Design the hub that joins gear, bearing and leg in a walking exoskeleton's joint drive. We need 200 a year.

- Datum: the leg-side face of the bearing's inner ring, which has a 45 mm bore and is 10 mm wide. The outer ring starts at 57 mm.
- Gear side: the gear's steel cup seats 12 mm from the datum, with a 16 mm pilot hole and eight M5 screws on a 24 mm circle, from 0°.
- Leg side: the arm's face lies 6 mm outside the datum. A collar on it bears on the inner ring. Six M4 screws sit on a 36 mm circle at 67.5°, 112.5°, 157.5°, 247.5°, 292.5° and 337.5°; they pull 39 kN together. Two 6 × 14 mm dowels sit on a 34 mm circle at 22.5° and 202.5°.
- A 5 mm sensor rod is bonded in on the axis, its foot 5 mm from the datum toward the gear.
- Peak torque is 100 N m. Grease must not leak through.

Ring and gear cup leave 2 mm for a shoulder, and the whole pull of the M4 screws goes through it: 39,000 / (π × 45 × 2) = 138 MPa in shear. That calls for 7075. The hub is turned, then tapped and reamed from both ends.

The shoulder is 51 mm across, clear of the outer ring. The bearing seat is 45.01 mm, a light press. The leg end stops 0.25 mm short of the arm, so that the screws clamp the inner ring and not the hub.

The dowels can take the torque alone: 100 / (2 × 0.017) = 2.9 kN each, or 70 MPa on holes 7 mm deep. They are reamed 0.02 mm tight. M4 threads are 8.5 mm deep and M5 threads 10.3 mm. All holes are blind, including the 5.03 mm one for the rod, so grease has no way through.

The model, in build123d:

```python
"""Output hub. z runs from the leg toward the gear; the datum, the inner ring's leg-side face, lies at z = -2."""

import math
from build123d import *

DOWEL_TIGHT = 0.02  # dowel holes are reamed so much under size
PITCH = {3: 0.5, 2.5: 0.45, 4: 0.7, 5: 0.8, 6: 1, 8: 1.25, 10: 1.5, 12: 1.75}
TAP_DRILL = {3: 2.5, 4: 3.3, 5: 4.2, 6: 5, 8: 6.8, 10: 8.5, 12: 10.2}


def polar(radius, *angles):
    return [(radius * math.cos(math.radians(a)), radius * math.sin(math.radians(a))) for a in angles]


def circle_of(count, radius, start=0):
    return polar(radius, *(start + 360 * k / count for k in range(count)))


ARM_FACE = -8
HUB_END = ARM_FACE + 0.25  # the hub stands off the arm, so that their screws clamp the inner ring
ARM_SCREW_D = 4
ARM_DOWEL = (6, 14)
ROLLER_ID = 45
ROLLER_W = 10
ROLLER_Z = -2
HUB_FACE, HUB_PILOT_D, HUB_PILOT_TOP, HUB_SHOULDER_D = 10, 16, 13, 51
HUB_SEAT_D = ROLLER_ID + 0.01
ENCODER_ROD_D = 5
ENCODER_ROD_Z = 3
ARM_SCREWS, ARM_DOWELS = polar(18, 67.5, 112.5, 157.5, 247.5, 292.5, 337.5), circle_of(2, 17, 22.5)
CUP_SCREWS = circle_of(8, 12)
WAYS = {"+X": (1, 0, 0), "-X": (-1, 0, 0), "+Y": (0, 1, 0), "-Y": (0, -1, 0), "+Z": (0, 0, 1), "-Z": (0, 0, -1)}
DOWN = (Align.CENTER, Align.CENTER, Align.MAX)
CENTRE = [(0, 0)]


def on(face, level, spots=CENTRE):
    """Places on the face that looks along `face` at that level; spots give the other two coordinates."""
    k = "XYZ".index(face[1])
    return [Plane((*p[:k], level, *p[k:]), x_dir=(0, 1, 0) if k == 0 else (1, 0, 0), z_dir=WAYS[face]).location for p in spots]


def drill(places, d, depth, sink=0):
    """Flat-bottomed or through holes, with a 90 degree countersink or lead-in of diameter `sink`."""
    with Locations(*places):
        Cylinder(d / 2, depth, align=DOWN, mode=Mode.SUBTRACT)
        if sink:
            Cone(d / 2, sink / 2, (sink - d) / 2, align=DOWN, mode=Mode.SUBTRACT)


def tap(places, d, depth):
    """Blind threads; the core hole goes two pitches deeper."""
    drill(places, d, depth)
    drill(places, TAP_DRILL[d], depth + 2 * PITCH[d])


def steps(start, *lands, lead=(0, 0)):
    """A turned contour of (diameter, z) from lands (diameter, to z). lead: the chamfer at each end, negative in a bore."""
    points = []
    for d, end in lands:
        points += [(d, start), (d, end)]
        start = end
    (d0, z0), (d1, z1) = points[0], points[-1]
    first = [(d0 - 2 * lead[0], z0), (d0, z0 + abs(lead[0]))] if lead[0] else [points[0]]
    last = [(d1, z1 - abs(lead[1])), (d1 - 2 * lead[1], z1)] if lead[1] else [points[-1]]
    return first + points[1:-1] + last


def turn(outside, inside=None):
    """Revolves the wall between two contours about z."""
    inside = inside or [(0, outside[0][1]), (0, outside[-1][1])]
    with BuildSketch(Plane.XZ) as wall:
        Polygon(*[(d / 2, z) for d, z in outside + inside[::-1]], align=None)
    revolve(wall.sketch, Axis.Z)


HUB = steps(HUB_END, (ROLLER_ID - 0.08, ROLLER_Z), (HUB_SEAT_D, ROLLER_Z + ROLLER_W), (HUB_SHOULDER_D, HUB_FACE), (HUB_PILOT_D - 0.02, HUB_PILOT_TOP), lead=(0.5, 0.5))

with BuildPart() as p:
    turn(HUB)
    tap(on("-Z", HUB_END, ARM_SCREWS), ARM_SCREW_D, 8.5)
    drill(on("-Z", HUB_END, ARM_DOWELS), ARM_DOWEL[0] - DOWEL_TIGHT, ARM_DOWEL[1] / 2)
    tap(on("+Z", HUB_FACE, CUP_SCREWS), 5, 10.3)
    drill(on("+Z", HUB_PILOT_TOP), ENCODER_ROD_D + 0.03, HUB_PILOT_TOP - ENCODER_ROD_Z + 0.5)

result = p.part
```
